Cables reach a moving gantry through a drag chain, whose moving end needs a support on the side of the gantry's saddle, a milled aluminium block 40 mm high. The chain's end bracket is 41 mm wide and 26 mm long; it has to lie level, 6 mm above the saddle's top, with its middle 30.5 mm out from the saddle's side and two M4 screws 21 mm apart across the chain. A fixed guide bar runs along the whole travel, 2 to 8 mm out from the saddle's side and with its underside 4.5 mm above the saddle's top, and the support must pass it freely. Below the bracket the chain's lane begins 10 mm out from the saddle and must stay free, and if the chain snags, the drive pulls with up to 140 N along the travel before it stops; 60 machines a year take one each.

The bracket sits higher than the saddle and well outside it, while the lane below leaves only 10 mm for the fixing. That gives a cranked section: a foot 8 mm thick and 25 mm high on the saddle's side, and a pad 38 mm wide and 12 mm thick that steps up 6 mm. The neck between them stays level with the saddle's top and so passes 4.5 mm below the guide bar; the pad begins 11.5 mm out, 3.5 mm beyond the bar. The section is constant over 26 mm, the bracket's length, so its outline is milled in one pass round from 6061 plate. The inside corners have 4.2 mm radii, for an 8 mm cutter.

Two M5 screws hold the foot. Their 5 mm heads are sunk 4.5 mm and end 8.5 mm from the saddle, 1.5 mm short of the lane. On the surface they would reach 13 mm and foul the chain.

The pad's M4 threads go right through its 12 mm.

A snag bends the arm sideways, where it is 26 mm deep. Even with 6 mm of thickness at the neck the bending stress is 140 x 22.5 / (6 x 26² / 6) = 5 MPa.

CAD program (OpenSCAD, mm):

```openscad
// Chain arm.

$fn = 96;

BED_Z = 235;
AXIS_X = 157;
TRAVEL_RAIL_TOP = 30;
SADDLE = [152, 185, 40];
SADDLE_Z = BED_Z + TRAVEL_RAIL_TOP;
SADDLE_TOP = SADDLE_Z + SADDLE[2];
CHAIN_X = 263.5;
CHAIN_R = 38;
CHAIN_PITCH = 26;
CHAIN_HOLE_DX = 10.5;
CHAIN_ARM_T = 8;
CHAIN_ARM_H = 25;
CHAIN_ARM_WEB = 6;
CHAIN_PAD_W = 38;
MILLED_R = 4.2;  // the inside corner that suits an 8 mm end mill
CLEARANCE = 5.5;  // M5
COUNTERBORE = 9.5;
CHAIN_END_M = 4;
CHAIN_ARM_GRIP = 3.5;
CHAIN_ARM_BOLT_DY = 7;
CHAIN_ARM_BOLT_Z = -18;

reach = CHAIN_X - AXIS_X - SADDLE[0] / 2;
top = BED_Z + 2 * CHAIN_R - SADDLE_TOP;
near = reach - CHAIN_PAD_W / 2;
far = reach + CHAIN_PAD_W / 2;
eps = 0.01;

module profile() {
    offset(r = -MILLED_R) offset(delta = MILLED_R)
        polygon([
            [0, -CHAIN_ARM_H], [CHAIN_ARM_T, -CHAIN_ARM_H],
            [CHAIN_ARM_T, -CHAIN_ARM_WEB], [far, -CHAIN_ARM_WEB],
            [far, top], [near, top], [near, 0], [0, 0]
        ]);
}

module clear_for_bolt() {
    rotate([0, 90, 0]) {
        translate([0, 0, -eps])
            cylinder(d = CLEARANCE, h = CHAIN_ARM_T + 2 * eps);
        translate([0, 0, CHAIN_ARM_GRIP])
            cylinder(d = COUNTERBORE, h = CHAIN_ARM_T - CHAIN_ARM_GRIP + eps);
    }
}

module arm() {
    difference() {
        rotate([90, 0, 0])
            linear_extrude(CHAIN_PITCH, center = true)
                profile();

        // the heads stay out of the chain's lane
        for (y = [-CHAIN_ARM_BOLT_DY, CHAIN_ARM_BOLT_DY])
            translate([0, y, CHAIN_ARM_BOLT_Z])
                clear_for_bolt();

        // Tapped holes
        for (x = [reach - CHAIN_HOLE_DX, reach + CHAIN_HOLE_DX])
            translate([x, 0, -CHAIN_ARM_WEB - eps])
                cylinder(d = CHAIN_END_M, h = top + CHAIN_ARM_WEB + 2 * eps);
    }
}

arm();
```
